The driven wheel of a 500 kg carrier needs a hub for a polyurethane tread, 200 mm outside, 50 wide and 8 thick, which is moulded on to it. It sits on a 25 mm axle with a key 8 mm wide and 7 high, and is clamped between the inner rings of two ball bearings, 32 mm outside, whose facing sides are 60 mm apart. The tyre carries about 865 N and drives with 34 N m, 100 at peak, which must reach the tread even if its bond fails; a worn wheel has to be pulled off its axle sideways, and 400 hubs are needed a year.

A grey-iron sand casting suits 400 a year and gives a rigid rim. An 8 mm web joins boss and rim, and the recesses on both sides have 3° of draft. Rim, ends and bore are then turned, to 184 mm outside and 60 mm long.

Each end narrows to 31 mm, so it presses on the bearing's 32 mm inner ring and never on its seal. The keyway, 3.3 mm deep, slits the 3 mm wall there. The key, 32 mm long, ends 9 mm short of the narrow part, and about nine tenths of the face are left to clamp the ring.

The tread must hold without its bond. Two grooves, 6 mm wide and 2 deep, keep it from creeping sideways. Sixteen drilled pockets, 8 mm across and 2.5 deep, carry the torque: 100 N m at a radius of 91 mm is 1100 N, over 16 x 8 x 2.5 = 320 mm², or 3.4 MPa.

Two M8 threads in the web, 90 mm apart, take a puller.

The model, in CadQuery:

```python
"""Wheel hub."""

import math
import cadquery as cq


def tan(angle):
    return math.tan(math.radians(angle))


TIGHT = 0.01  # comes off the hub's bore (M7), which is pressed on to the axle (k5)
KEYS = {5: (5, 3, 2.3), 6: (6, 3.5, 2.8), 8: (7, 4, 3.3)}  # DIN 6885 by width: height, depth in the shaft, depth in the hub
BEARING_6005 = (25, 47, 12)
HUB_BORE = BEARING_6005[0] - TIGHT
WHEEL_W = 50
HUB_D = 184
HUB_BOSS_D, HUB_NOSE_D, HUB_RIM_D, HUB_WEB, HUB_DRAFT = 50, 31, 168, 8, 3
PULLER_HOLES = [(0, -45), (0, 45)]  # M8
TREAD_RIB_Z, TREAD_RIB_W, TREAD_RIB_DEPTH = 15, 6, 2
TREAD_PEGS, TREAD_PEG_D, TREAD_PEG_DEPTH = 16, 8, 2.5
FORK = 30  # from the wheel's middle to each bearing
LEAD_IN = 0.5


def turned(outline):
    """Revolves an outline of (radius, z) about Z."""
    return cq.Workplane("XZ").polyline(outline).close().revolve(360, (0, 0, 0), (0, 1, 0))


def keyway(width, d, start, end):
    return (
        cq.Workplane("XY", origin=(0, 0, start))
        .box(d / 2 + KEYS[width][2], width, end - start, centered=(False, True, False))
    )


HUB_SIDE = [(HUB_NOSE_D / 2 - 0.5, FORK), (HUB_NOSE_D / 2, FORK - 0.5), (HUB_NOSE_D / 2, WHEEL_W / 2 + 1), (HUB_NOSE_D / 2 + 1, WHEEL_W / 2), (HUB_D / 2, WHEEL_W / 2)]
BORE_SIDE = [(HUB_BORE / 2 + LEAD_IN, FORK), (HUB_BORE / 2, FORK - LEAD_IN)]


def hub_recesses():
    """Cast into both sides, between boss and rim."""
    lean = FORK * tan(HUB_DRAFT)
    corners = [
        (HUB_BOSS_D / 2, HUB_WEB / 2),
        (HUB_RIM_D / 2, HUB_WEB / 2),
        (HUB_RIM_D / 2 + lean, HUB_WEB / 2 + FORK),
        (HUB_BOSS_D / 2 - lean, HUB_WEB / 2 + FORK),
    ]
    section = cq.Sketch().polygon(corners + corners[:1]).vertices("<Y").fillet(5).reset()
    recess = cq.Workplane("XZ").placeSketch(section).revolve(360, (0, 0, 0), (0, 1, 0))
    return recess.union(recess.mirror("XY"))


def tread_keys():
    """The grooves and drilled pockets of the rim, which the tread fills."""
    floor, outside = HUB_D / 2 - TREAD_PEG_DEPTH, HUB_D / 2 + 1
    peg = (
        cq.Workplane("XY")
        .moveTo(-0.3 * TREAD_PEG_D, 0)  # the drill's point
        .lineTo(0, TREAD_PEG_D / 2)
        .lineTo(outside - floor, TREAD_PEG_D / 2)
        .lineTo(outside - floor, 0)
        .close()
        .revolve(360, (0, 0, 0), (1, 0, 0))
        .val()
    )
    keys = (
        cq.Workplane("XY")
        .polarArray(floor, 180 / TREAD_PEGS, 360, TREAD_PEGS)
        .eachpoint(lambda loc: peg.moved(loc), True)
    )
    for z in (-TREAD_RIB_Z, TREAD_RIB_Z):
        keys = keys.union(ring(HUB_D - 2 * TREAD_RIB_DEPTH, 2 * outside, z - TREAD_RIB_W / 2, z + TREAD_RIB_W / 2))
    return keys


def ring(bore, d, start, end):
    return turned([(bore / 2, start), (d / 2, start), (d / 2, end), (bore / 2, end)])


puller_holes = (
    cq.Workplane("XY", origin=(0, 0, -HUB_WEB / 2))
    .pushPoints(PULLER_HOLES)
    .circle(8 / 2)
    .extrude(HUB_WEB)
)

hub = (
    turned([(r, -z) for r, z in HUB_SIDE] + HUB_SIDE[::-1] + BORE_SIDE + [(r, -z) for r, z in BORE_SIDE[::-1]])
    .cut(hub_recesses())
    .cut(tread_keys())
    .cut(keyway(8, HUB_BORE, -FORK, FORK))
    .cut(puller_holes)
)

result = hub
```
